A motor-drive circuit board sheds 3 W from one spot on its underside. This piece leads that heat down into an aluminium plate.

- Distance from plate to board: 12 mm.
- A soft, self-adhesive heat pad goes between this piece and the board: 20 × 8 mm, 2.5 mm thick free, to be pressed to 2 mm; it conducts 6 W/mK.
- One M3 thread in the plate, 5 mm deep, under the middle of the pad. The screw is M3 × 10, with a head 5.5 mm across and 3 mm high that must not touch the pad.
- Dry, inside a closed housing.
- Needed: 3,000 a year.

The pad leaves 12 − 2 = 10 mm to fill, so the block is 20 × 8 × 10 mm, the pad's own outline. Flat 6061-T6 bar is sawn to length, drilled, counterbored and tumbled; nothing else needs machining.

Aluminium is ample here: 3 W through 10 mm of a 160 mm² section costs about 1 K, while the pad costs about 6 K. The counterbore can take some of the top face: with 132 mm² left, the pad costs about 8 K and the aluminium still about 1 K. It is 6 mm across and 4.5 mm deep, and puts the screw's head 1.5 mm under the pad. The screw then enters the plate by 4.5 mm and stays within its 5 mm.

The part in CadQuery (millimetres):

```python
"""Heat block. It leads 3 W from the drive board's underside into the aluminium plate, on which z = 0 lies."""

import cadquery as cq

CLEAR = {2.5: 2.9, 3: 3.4, 4: 4.5, 5: 5.5, 6: 6.6, 8: 9}
HEAD = {2.5: 4.5, 3: 5.5, 4: 7, 5: 8.5, 6: 10}
SQUEEZED = 2
BOARD_POST = 12
LONG, WIDE, HIGH = 20, 8, BOARD_POST - SQUEEZED
SCREW_SEAT = 5.5

block = (
    cq.Workplane("XY")
    .box(LONG, WIDE, HIGH, centered=(True, True, False))
    .faces(">Z")
    .workplane()
    .cboreHole(CLEAR[3], HEAD[3] + 0.5, HIGH - SCREW_SEAT)
)

result = block
```
